Holds one NH2 fuse in the swinging cover of a switch, and pulls it out of its contacts: up to 150 N on each lug. The fuse must go in and out by hand, and never drop out.

x and y from the fuse's centre, z from the busbar face.
- Fuse: body ends at z 110. T-shaped lugs 2.5 thick, 59.5 to 64.5 apart inside; necks 6 wide; heads 18 to 25 wide, from z 112 to 122. It enters 15 high and slides down.
- Cover: bosses at z 113.1, 3.5 mm screws at (-22.5, ±38.2), (11.5, -38.2), (22.5, 38.2). Ribs 2 thick, also ending at z 113.1, cross it at y 56 and -48.6; the lower one is notched to z 115 from x 16.5 to 30.
- Sensing board: 67 x 10.2 x 1.6, on edge, right face at x -20, rear edge at z 111.5.
- Sliding window: a hook at the left edge, underside at y 15, must stop after 13 mm down.
- Leads: one of 1 mm, one pair 1.7 across, to be held.

60,000 a year.

Only 2 mm lies between the fuse's body and its lug heads, and the carrier has to pull there. So it is a 3 mm plate, z 110.1 to 113.1, recessed to 1.4 under the heads. Ribs are impossible in that gap; glass-filled nylon gives the stiffness.

Openings 26 wide let the heads through. Funnels lead the necks into 6.6 slots, and the end of the lower one stops the fuse.

A long springy arm carries a pawl that drops behind the lower lug. On a 20 mm head it covers 2.5 mm, and its face is square, so pulling cannot cam it open. A tab pushed sideways frees it.

A slotted post holds the sensing board in the middle, and its top at y 2.1 also stops the window's hook. Pairs of prongs clip the leads. All of it opens in a two-part mould, including the countersunk screw holes.

CAD program (CadQuery, mm):

```python
"""Fuse carrier. Two seats for IEC 60269-2 lugs, 59.5 to 64.5 apart. A pawl locks the lower lug with a square face; its tab, pushed aside, lets the link slide out."""

import cadquery as cq

SIDES = (-1, 1)
DRAFT, WALL, PLAY = 0.6, 2.5, 0.2
BLADE_Z = 64
LUG_SPAN = 62
LUG_T = 2.5
LUG_NECK = 6
LUG_Z = BLADE_Z + 48
LUG_ROOM = 26
PANE_Z = 124.8
SIGHT = 18.5
SEAT_BACK = PANE_Z - WALL
PANE_TRAVEL = 13
PANE_HOOKS = (18, -54)
PANE_HOOK_L = 6
CARRIER_Z = (110.1, 113.1)
CARRIER_HALF = 28
CARRIER_RIBS = (56, -48.6)
LUG_SEAT = LUG_Z - 0.5
CARRIER_SCREWS = [(-22.5, -38.2), (11.5, -38.2), (-22.5, 38.2), (22.5, 38.2)]
PAWL_X, PAWL_Y, PAWL_Z, PAWL_TIP = (17.5, 21), (-60, 21), 114.5, 7.5
LEAD_D = 1
PAIR_D = 1.7
LINE_CLIP = (-26.1, 8)
PAIR_CLIP = (0, -44.6)
CLIP_H = 6
PCB_T, PICKUP, PICKUP_X = 1.6, (67, 10.2), -20


def pad(xs, ys, zs, draft=DRAFT):
    """A drafted block. Its sizes hold at the first value along z, and it tapers toward the second."""
    start, end = zs
    plane = cq.Plane((sum(xs) / 2, sum(ys) / 2, start), (1, 0, 0), (0, 0, end - start))
    return cq.Workplane(plane).rect(abs(xs[1] - xs[0]), abs(ys[1] - ys[0])).extrude(abs(end - start), taper=draft)


def block(xs, ys, zs):
    return pad(xs, ys, zs, draft=0)


def about(middle, width):
    return middle - width / 2, middle + width / 2


def twin(*corners):
    """Corners of an outline that is symmetric about x = 0, from its right half."""
    return [*corners, *[(-x, y) for x, y in reversed(corners) if x]]


def raised(corners, zs, draft=0):
    """A plan outline extruded from one z to another."""
    return cq.Workplane("XY", origin=(0, 0, zs[0])).polyline(corners).close().extrude(zs[1] - zs[0], taper=draft)


def lead_clip(place, z, gap, turn=0):
    """Two prongs that pinch leads which run along x"""
    prongs = [pad((-2, 2), (s * (gap / 2 - 0.05), s * (gap / 2 + 1.3)), (0, CLIP_H)) for s in SIDES]
    return prongs[0].add(prongs[1]).combine().rotate((0, 0, 0), (0, 0, 1), turn).translate((*place, z))


slot, lower, upper, entry = LUG_NECK / 2 + 0.3, -LUG_SPAN / 2, LUG_SPAN / 2, LUG_ROOM / 2
(back, front), (inner, outer), (end, root) = CARRIER_Z, PAWL_X, PAWL_Y

carrier = (
    cq.Workplane("XY", origin=(0, sum(CARRIER_RIBS) / 2, back))
    .rect(2 * CARRIER_HALF, CARRIER_RIBS[0] - CARRIER_RIBS[1] + 2.6)
    .extrude(front - back)
    .edges("|Z")
    .fillet(2)
    .cut(raised(twin((slot, upper - 2.8), (slot, upper + 7), (entry, upper + 12), (entry, upper + 20.5)), CARRIER_Z))
    .cut(raised([(slot, lower - LUG_T - 0.1), (slot, lower + 1), (6, lower + 2), (6, lower - 0.9), (inner - 1.2, lower - 0.9), (inner - 1.2, end), (CARRIER_HALF, end), (CARRIER_HALF, root),
                 (-10, root), (-15, root - 5), (-15, lower + 12), (-entry, lower + 12), (-slot, lower + 5), (-slot, lower - LUG_T - 0.1)], CARRIER_Z))
)
for ys in ((lower - LUG_T - 0.3, lower + 12), (upper - 3, upper + 12)):
    carrier = carrier.cut(block(about(0, LUG_ROOM), ys, (LUG_SEAT, front)))

# pawl and its tab
pawl = raised([(inner, root + 3), (inner, lower + 12), (entry, lower + 10), (PAWL_TIP, lower + 1.4), (PAWL_TIP, lower + PLAY), (inner, lower + PLAY), (inner, end), (outer, end), (outer, root + 3)],
              (back, PAWL_Z), draft=DRAFT)
carrier = carrier.union(pawl).union(pad(PAWL_X, (end, end + 10), (back, back - 11)))

# slotted post of the pick-up board, which also stops the open window
stop = PANE_HOOKS[0] - PANE_HOOK_L / 2 - PANE_TRAVEL + 0.1
carrier = (
    carrier
    .union(pad((PICKUP_X - PCB_T - 2.2, 2 - SIGHT), (-stop, stop), (front, SEAT_BACK - PLAY)))
    .cut(pad(about(PICKUP_X - PCB_T / 2, PCB_T + 0.4), about(0, PICKUP[0] + 0.5), (SEAT_BACK, LUG_SEAT)))
    .union(lead_clip(LINE_CLIP, front, LEAD_D, 90))
    .union(lead_clip(PAIR_CLIP, front, PAIR_D))
)

# the screws enter from the back, where the plane's y axis points down
screw_plane = cq.Workplane(cq.Plane((0, 0, back), (1, 0, 0), (0, 0, -1)))
carrier = (
    carrier.copyWorkplane(screw_plane)
    .pushPoints([(x, -y) for x, y in CARRIER_SCREWS])
    .cskHole(2 * 1.9, 2 * 3.7, 90)
)

result = carrier
```
